This bar is the foot of a robot's torso frame: everything above the waist rests on it. 30 a year.

Datum: middle of its underside; x left, y rearward, z up, mm.
- A lug below carries it on one side only, with M6 threads at x 56, y ±11 and ±32, and at x 78, y ±33.
- Frame plates stand against y -50 and y 50, each with M6 screws at x 0 and ±38, z 9. The rear plate also has 5 mm dowels at x ±19, z 9, standing out 6; their holes are reamed through the plate into the bar, once the frame is screwed up and squared.
- Cover screws M3: from the sides at x ±138, y ±20, z 7; from below at (±100,±16).
- A sensor 28 square sits on top at (-20,0), with M4 screws 39 apart along x.
- A 5 mm cable to the joint motor below passes down through the bar near (-83,12).
- Loads through the lug: 459 N m peak about x, and 700 N downward at x 0.

The bar turns one lug's load into two frame plates. Six M6 screws drop through it into the lug. Under 459 N m the outermost bears 459,000 × 33 / 4,468 = 3.4 kN, which an M6 holds. The second row, 22 mm further out, takes the sideways moment of a load that hangs beside the lug.

At the plates, 100 mm apart, the same moment is a pair of 4.6 kN forces, or 1.5 kN for each of three screws, even without the dowels.

The thickness of 18 mm gives the M6 edge threads 6 mm of metal above and below. Windows lighten the middle, and the one from x -92 to -74 lets the cable through; they stop at y ±24, so the threads from each edge end in solid metal.

The bar is 100 mm deep between the plates and tapers to 54 mm at its ends, which only hold covers. Stress is low, so 6061-T6 serves. Milling gives the two plate faces square and parallel in one clamping, and these set the frame true in all but a lean to the side. There the M6 screws have 0.6 mm of play in the plates' holes, so the frame is squared before the dowel holes are reamed.

CAD program (FreeCAD, mm):

```python
"""Torso bar, drawn in the torso's frame: the middle of its underside lies at (0, 0, 66)."""

import FreeCAD as App
import Part
from FreeCAD import Vector

PITCH_FACE = 50
DOWEL_FIT = 0.02
PITCH = {2: 0.4, 2.5: 0.45, 3: 0.5, 4: 0.7, 5: 0.8, 6: 1, 8: 1.25, 10: 1.5}
CLEAR = {2: 2.4, 2.5: 2.9, 3: 3.4, 4: 4.5, 5: 5.5, 6: 6.6, 8: 9, 10: 11}
COVER_SCREW = 3
UNITS = {"Inertial sensor": (28, 28, 12, 25)}
EAR = 11
UNIT_SCREW = 4
CHEST_SCREW_Y, CHEST_SCREW_Z = 20, 73
FRAME_Y, FRAME, FRAME_Z, FRAME_BAR, FRAME_BAR_X = 50, 6, 66, 18, 138
FRAME_BOLTS_X = (-38, 0, 38)
FRAME_DOWEL, FRAME_DOWEL_X = (5, 12), 19
LUG_BOLTS = [(6, -32), (6, -11), (6, 11), (6, 32), (28, -33), (28, 33)]
FLANK_SCREWS = [(100, -16), (100, 16)]
BAR_TOP, BAR_MID = FRAME_Z + FRAME_BAR, FRAME_Z + FRAME_BAR / 2
GYRO_PLACE = Vector(-20, 0, BAR_TOP)


def both_sides(half):
    """A symmetric outline from its right half."""
    return half + [(-x, y) for x, y in reversed(half)]


def window(x0, x1, y0, y1, r):
    """A block with rounded corners, as high as the bar."""
    block = Part.makeBox(x1 - x0, y1 - y0, FRAME_BAR, Vector(x0, y0, FRAME_Z))
    return block.makeFillet(r, [e for e in block.Edges if e.BoundBox.ZLength > 1])


def clearance(points, m, depth):
    """Holes straight down from each point."""
    return [Part.makeCylinder(CLEAR[m] / 2, depth, p, Vector(0, 0, -1)) for p in points]


def tapped(points, into, m):
    """Blind threads, two and a half diameters deep, and a pitch more for the tap's lead, with the tap drill's run-out."""
    depth, core = 2.5 * m + PITCH[m], (m - PITCH[m]) / 2
    floor = depth + 2 * PITCH[m]
    holes = []
    for p in points:
        thread = Part.makeCylinder(m / 2, depth, p, into)
        run_out = Part.makeCylinder(core, floor - depth, p + into * depth, into)
        point = Part.makeCone(core, 0, 0.6 * core, p + into * floor, into)
        holes.append(thread.multiFuse([run_out, point]))
    return holes


def dowel_holes(points, into, d, depth):
    """Blind reamed holes that end in the drill's point."""
    return [Part.makeCylinder(d / 2, depth, p, into).fuse(Part.makeCone(d / 2, 0, 0.3 * d, p + into * depth, into))
            for p in points]


def ears(name):
    """A boxed unit's screw holes, one at each end."""
    w = UNITS[name][0]
    return [Vector(s * (w + EAR) / 2, 0, 0) for s in (1, -1)]


def make_torso_bar():
    half = [(70, -FRAME_Y), (FRAME_BAR_X, -27), (FRAME_BAR_X, 27), (70, FRAME_Y)]
    corners = [Vector(x, y, FRAME_Z) for x, y in both_sides(half)]
    bar = Part.Face(Part.makePolygon(corners + corners[:1])).extrude(Vector(0, 0, FRAME_BAR))

    cuts = [window(74, 92, -24, 24, 7), window(-92, -74, -24, 24, 7), window(8, 42, -24, 24, 7)]
    cuts += clearance([Vector(PITCH_FACE + x, y, BAR_TOP) for x, y in LUG_BOLTS], 6, FRAME_BAR)
    for side in (1, -1):
        cuts += tapped([Vector(x, side * FRAME_Y, BAR_MID) for x in FRAME_BOLTS_X], Vector(0, -side, 0), 6)
    cuts += dowel_holes([Vector(s * FRAME_DOWEL_X, FRAME_Y, BAR_MID) for s in (1, -1)], Vector(0, -1, 0),
                        FRAME_DOWEL[0] + DOWEL_FIT, FRAME_DOWEL[1] - FRAME + 1)
    for side in (1, -1):
        chest_screws = [Vector(side * FRAME_BAR_X, s * CHEST_SCREW_Y, CHEST_SCREW_Z) for s in (1, -1)]
        flank_screws = [Vector(side * x, y, FRAME_Z) for x, y in FLANK_SCREWS]
        cuts += tapped(chest_screws, Vector(-side, 0, 0), COVER_SCREW)
        cuts += tapped(flank_screws, Vector(0, 0, 1), COVER_SCREW)
    cuts += tapped([GYRO_PLACE + p for p in ears("Inertial sensor")], Vector(0, 0, -1), UNIT_SCREW)
    return bar.cut(cuts)


result = make_torso_bar()
Part.show(result)
```
